Design the visible face of the front touch sensor on a disinfection robot. A ribbon switch is stuck round the robot's skirt, and this part covers it and must pass on a light touch anywhere along its length.

Measure from the robot's upright axis. The switch's outer face is upright, at 252 mm radius and 25 mm tall. It spans 72° between the centres of its round ends, symmetrical about the front. Three sensors look out through it at mid-height: two of 10 mm diameter at 14.5° either side of the front, and one of 5 mm in the middle. Their faces stand at 254 mm radius and must not be covered or squeezed.

It meets shoes, bed legs and disinfectant every day. We build 200 robots a year.

A touch has to reach the switch wherever it lands, so the cover must be soft; a hard plastic strip would spread the force and bridge the contacts. EPDM rubber also stands up to the disinfectants.

I take 4 mm sheet, which brings the outside to 256 mm radius, 2 mm proud of the sensors' faces. With 2 mm sheet the outside would be flush with them, and a wall or bed leg that lands on a sensor would be stopped by its rigid face and couldn't press the switch. A wall met head-on needs one more change, outside this part: it lands on the cap of the charging socket, which sits in the skirt just above the strip's middle and reaches out to about 256.1 mm. I ask the socket's designer to move it to the robot's flank, above the safety edge, which reaches out to 260 mm. Until it moves, its cap keeps such a wall off the rubber, and the need for a touch anywhere isn't met. The outline follows the switch: 25 mm tall with full round ends, about 344 mm long when flat. Round ends leave no corner for a shoe to peel up.

The holes are 10.5 and 5.5 mm, so the rubber stays a quarter of a millimetre clear of each sensor and doesn't load it when the strip is pressed.

The strip is laser-cut flat and bent to the curve as it is bonded on. At this thickness it needs no mould.

CAD program (build123d, mm):

```python
"""Front strip. The origin is on the robot's axis at floor level, 110 mm below the strip's middle; the front is -y."""

import math
from build123d import *

Z = Vector(0, 0, 1)
SIDES = (1, -1)  # the robot's left, then its right


def sin(degrees):
    return math.sin(math.radians(degrees))


def cos(degrees):
    return math.cos(math.radians(degrees))


STRIP_Z, STRIP_H, STRIP_T, STRIP_R, STRIP_SPAN = 110, 25, 4, 252, 72  # the rubber stands 2 proud of the sensors' faces
SONAR_ANGLE, SONAR_D, BEACON_D, SENSOR_ROOM = 14.5, 10, 5, 0.5


def outline(corners, inset=0):
    """A face from corners (x, y) or (x, y, radius); counter-clockwise ones may be moved inward by inset."""
    spots = [Vector(*corner[:2]) for corner in corners]
    moved, radii = [], []
    for k, corner in enumerate(corners):
        come, go = (spots[k] - spots[k - 1]).normalized(), (spots[(k + 1) % len(spots)] - spots[k]).normalized()
        moved.append(spots[k] + Vector(-come.Y - go.Y, come.X + go.X) * (inset / (1 + come.dot(go))))
        radii.append(corner[2] - math.copysign(1, come.cross(go).Z) * inset if len(corner) > 2 else 0)
    face = Face(Wire.make_polygon(moved))
    for spot, radius in zip(moved, radii):
        if radius > 0:
            face = face.fillet_2d(radius, [face.vertices().sort_by_distance(spot)[0]])
    return face


def profile(*corners):
    """A half section (radius, height) to revolve about z."""
    return Plane.XZ * outline(corners)


def pierce(d, planes, reach=12):
    """Drills a wall of the part that is being built along each plane's normal."""
    with Locations(*[plane.location for plane in planes]):
        Cylinder(d / 2, 2 * reach, mode=Mode.SUBTRACT)


def on_strip(angle):
    """The upright plane on the face of the front strip."""
    out = Vector(sin(angle), -cos(angle))
    return Plane(out * (STRIP_R + STRIP_T) + Z * STRIP_Z, (cos(angle), sin(angle), 0), out)


def facing(at, way):
    """The place whose z axis points that way."""
    return Plane(at, z_dir=way).location


def band(radius, thickness, height, span):
    """A strip with round ends, rolled about z; its middle is at the front."""
    with BuildPart() as part:
        revolve(Rot(0, 0, -90 - span / 2) * profile((radius - 5, -height / 2), (radius + thickness + 5, -height / 2), (radius + thickness + 5, height / 2), (radius - 5, height / 2)), Axis.Z, span)
        with Locations(*[facing((radius * sin(a), -radius * cos(a), 0), (sin(a), -cos(a), 0)) for a in (span / 2, -span / 2)]):
            Cylinder(height / 2 - 0.01, 2 * thickness + 6)
        Cylinder(radius + thickness, 2 * height, mode=Mode.INTERSECT)
        Cylinder(radius, 2 * height, mode=Mode.SUBTRACT)
    return part.part


radius = STRIP_R
thickness = STRIP_T

with BuildPart() as part:
    with Locations((0, 0, STRIP_Z)):
        add(band(radius, thickness, STRIP_H, STRIP_SPAN))
    pierce(SONAR_D + SENSOR_ROOM, [on_strip(side * SONAR_ANGLE) for side in SIDES])
    pierce(BEACON_D + SENSOR_ROOM, [on_strip(0)])

result = part.part
```
